Three pivots of a robot's levelling linkage are carried from one side only, each by a stud that stands out from an arm. From the arm's machined face, a 40 mm bore goes 48 mm in, to a recess 56 across on the far side; outwards, the rod's eye begins at 5 mm with a hole of 61, and the inner ring of its bearing, 40 mm in the bore, lies from 14.5 to 52.5. Up to 10 kN acts across the bearing's middle, reversing at every move, neither stud nor ring may work loose, and 900 are needed a year.

The load sits 33.5 mm out from the arm's face, so the stud bends there with 10,000 × 33.5 = 335 N m. In a 40 mm section that is 53 MPa, reversing, which heat-treated 42CrMo4 bears easily.

A collar 52 mm across and 14.5 long does two jobs. It seats on the arm's face, and its other side is the shoulder for the inner ring. It passes through the eye's 61 mm hole with 4.5 mm all round.

Both ends have an M10 thread for a screw with an end plate: one pulls the collar against the arm, the other clamps the ring. Each end stops 0.5 mm short, at 47.5 and 52 mm, so that the plates press on arm and ring and not on the stud.

In the arm, the stud is a press fit. With play in the bore, the collar would have to hold it by friction alone: even a 12.9 screw, at about 50 kN, gives 0.15 × 50 = 7.5 kN against the 10, so the stud would shift at every move and work loose. Its seat there is therefore 40 s6, drawn at 40.05 mm, which is 0.018 to 0.059 mm tight in an H7 bore, and the stud is pressed in until its collar meets the arm's face.

The ring's screw holds no more than that either, so the ring mustn't have play on its seat. This is drawn at its nominal 40 mm and ground to 40 k5, which is 0.002 to 0.025 mm tight, as the bore of a standard bearing is up to 0.012 under size.

It is turned from bar, and both seats are ground in one holding, to keep the bearing square with the arm.

The part in OpenSCAD (millimetres):

```openscad
// Stud.

$fn = 96;

PITCH = 1.5;  // M10
PRESS = 0.05;  // on the shaft of a press fit: the middle of s6 at 40 mm
PIN_D = 40;
EYE_LIP = 10;
EYE_GAP = 5;
EYE_BEARING = [PIN_D, 68, 38];  // NNF 5008, sealed
EYE_RING_W = 37;  // the width of its outer ring
PRONG_W = 60;
END_PLATE_D = 52;
END_PLATE_T = 12;

TIGHT_R = (PIN_D + PRESS) / 2;
JOURNAL_R = PIN_D / 2;
RING_SETBACK = (EYE_BEARING[2] - EYE_RING_W) / 2;
COLLAR_L = EYE_GAP + EYE_LIP - RING_SETBACK;

back_end = END_PLATE_T - PRONG_W + 0.5;
nose = COLLAR_L + EYE_BEARING[2] - 0.5;
chamfer = 1;
eps = 0.01;

function point_of(d) = d / 2 / tan(70);

// A tapped hole, going down from z = 0.
module tapped(size, depth) {
    core = (size - PITCH) / 2;
    floor_z = depth + 3 * PITCH;
    rotate_extrude()
        polygon([
            [0, -floor_z - point_of(2 * core)],
            [core, -floor_z],
            [core, -depth],
            [size / 2, -depth],
            [size / 2, eps],
            [0, eps]
        ]);
}

// The lathe's work: a half section revolved about z.
module turned_body() {
    rotate_extrude()
        polygon([
            [0, back_end],
            [TIGHT_R - chamfer, back_end],
            [TIGHT_R, back_end + chamfer],
            [TIGHT_R, 0],
            [END_PLATE_D / 2, 0],
            [END_PLATE_D / 2, COLLAR_L],
            [JOURNAL_R, COLLAR_L],
            [JOURNAL_R, nose - chamfer],
            [JOURNAL_R - chamfer, nose],
            [0, nose]
        ]);
}

difference() {
    turned_body();
    translate([0, 0, nose]) tapped(10, 23);
    translate([0, 0, back_end]) rotate([180, 0, 0]) tapped(10, 23);
}
```
